Two of these plates, 120 mm apart and joined by thin sheets, form the cradle that carries one side of a gantry robot on its rocker pin; the robot works outdoors, and 200 plates are needed a year. From the pin's axis, the frame's two feet are held by M16 bolts 940 mm to each side and 422 mm up, the rocker block by four M10 bolts 50 mm to each side at 95 and 170 mm up, and a cabinet's support by M8 screws 610 and 670 mm to each side, 274 mm up. Under each foot a plate with its top 225 mm up receives two spring struts, which lift that end of the cradle with up to 3.2 kN; keep clear of a 60 mm tube round the pin, stay above 200 mm between 650 and 900 mm out, where the struts lean, and below 295 mm within 500 mm of the middle, under the cabinet.

The struts push the ends up while the pin holds the middle down, so each half of the plate is a cantilever. I cut it from 4 mm S355 in one piece, 1,960 mm long, and let the arms rise from the pin to the feet, above the leaning struts.

Beside the rocker block the plate is 155 mm deep. There 3.2 kN × 850 mm = 2.7 kN m on a pair of plates gives about 85 MPa. Toward the feet the arm tapers with the moment, to about 74 mm. A flat lower edge 50 mm above the axis clears the tube by 20 mm.

Each end is an upright ear, 80 mm wide and rounded about its 17.5 mm bolt hole. Its foot stands at 225 mm, square on the strut plate, so the springs press straight into it.

The four 11 mm holes for the cabinet's support take M8 rivet nuts, because nobody can reach behind the plate once the cradle is closed.

CAD program (build123d, mm):

```python
"""Cradle plate."""

import math
from build123d import *

POST_Y = 500
KNEE_Z = 1915
FOOT_Y = 940
SPLAY = 35
RIVET_NUTS = {6: (9, 14), 8: (11, 17), 10: (13, 20)}  # thread: hole, length
FOOT_Z = KNEE_Z - (FOOT_Y - POST_Y) / math.tan(math.radians(SPLAY))
ROCKER_Z = 865
CRADLE_T, EAR_R, CRADLE_FOOT = 4, 40, 225
HANGER_BOLTS = [(y, z) for y in (-50, 50) for z in (95, 170)]
ANGLE_TOP = 295
ANGLE_BOLTS_Y = (-670, -610, 610, 670)
CLEARANCE = {3: 3.4, 4: 4.5, 5: 5.5, 6: 6.6, 8: 9, 10: 11, 12: 13.5, 16: 17.5}
UP = (0, 0, 1)
OUT = (1, 0, 0)
FORE = (0, 1, 0)
BOTH = (1, -1)


def outline(points, plane=Plane.XY):
    """A sketch through corners (x, y) or (x, y, radius)."""
    if sum(a[0] * b[1] - a[1] * b[0] for a, b in zip(points, points[1:] + points[:1])) < 0:
        points = points[::-1]
    with BuildSketch(plane) as sketch:
        Polygon(*[p[:2] for p in points], align=None)
        for x, y, radius in (p for p in points if len(p) > 2):
            fillet(sketch.vertices().sort_by_distance((x, y, 0))[0], radius)
    return sketch.sketch


def mirrored(half):
    """The whole of an outline that is symmetric about x = 0."""
    return half + [(-p[0], *p[1:]) for p in half[::-1] if p[0]]


def spot(point=(0, 0, 0), z=UP, x=None):
    """A place by its origin and the directions of its z and x."""
    x = x or (FORE if abs(Vector(z).normalized().X) > 0.9 else OUT)
    return Location(Plane(point, x, z))


def on(z, points):
    return [(x, y, z) for x, y in points]


def holes(d, points, face=UP, depth=None):
    """Holes from a face that looks along 'face'; right through without a depth."""
    with Locations(*[spot(p, face) for p in points]):
        Hole(d / 2, depth)


ear, a, b = FOOT_Z - ROCKER_Z, FOOT_Y - EAR_R, FOOT_Y + EAR_R
half = [(290, 50, 80), (815, 272, 40), (870, 280, 25), (a, CRADLE_FOOT), (b, CRADLE_FOOT), (b, ear), (a, ear), (a, 362, 35), (700, 325), (345, 235, 200), (90, 205)]
with BuildPart() as plate:
    with BuildSketch():
        add(outline(mirrored(half)))
        with Locations([(side * FOOT_Y, ear) for side in BOTH]):
            Circle(EAR_R)
    extrude(amount=CRADLE_T)
    holes(CLEARANCE[16], [(side * FOOT_Y, ear, 0) for side in BOTH])
    holes(CLEARANCE[10], on(0, HANGER_BOLTS))
    holes(RIVET_NUTS[8][0], [(y, ANGLE_TOP - 21, 0) for y in ANGLE_BOLTS_Y])

result = plate.part
```
